- Rear wall of a water sump that hangs under a robot's tank.
- It closes the end of a U-shaped trough of 2 mm stainless sheet: 574 wide outside, its floor 265 and its top 650 above the ground, with an outer radius of 4 at the lower bends. The top meets the tank's floor.
- Water stands up to 850 above the ground.
- About 50 is free behind it.
- Fresh or pond water, smoke and hosing down. It must stay tight for years and can't be reached once the robot is built.
- Five are made each year.

A permanent, tight wall on a stainless trough is best welded, so it is 304 as well, and 2 mm like its neighbour: equal thickness melts evenly.

Halfway up, the water stands 0.39 m higher, so the mean pressure is 3.8 kPa. For a plate 574 × 385 held at its edges the stress is about 0.45 × 0.0038 × 385² / 2² = 63 MPa, and it bulges a little over 1 mm. Flat sheet is therefore enough, without folds or ribs.

The outline is the trough's outside, with the lower corners rounded to 4. The sheet lies against the trough's end, and the seam runs along an open outer edge where it can be welded and ground from outside. A plate set inside the trough would leave a groove that holds dirt.

It is laser-cut and has no holes, so nothing but the seam can leak.

The model, in CadQuery:

```python
"""Sump back, drawn flat: x runs across the trough, y is the height above the ground, and z the sheet's thickness."""

import cadquery as cq

tank_floor = 650
tank_t = 2
sump_x = 287
sump_floor = 265


def end_wall(x, floor, top):
    return (
        cq.Workplane("XY", origin=(0, floor, 0))
        .box(2 * x, top - floor, tank_t, centered=(True, False, False))
        .edges("|Z and <Y")
        .fillet(2 * tank_t)
    )


def make_sump_back():
    return end_wall(sump_x, sump_floor, tank_floor)


result = make_sump_back()
```
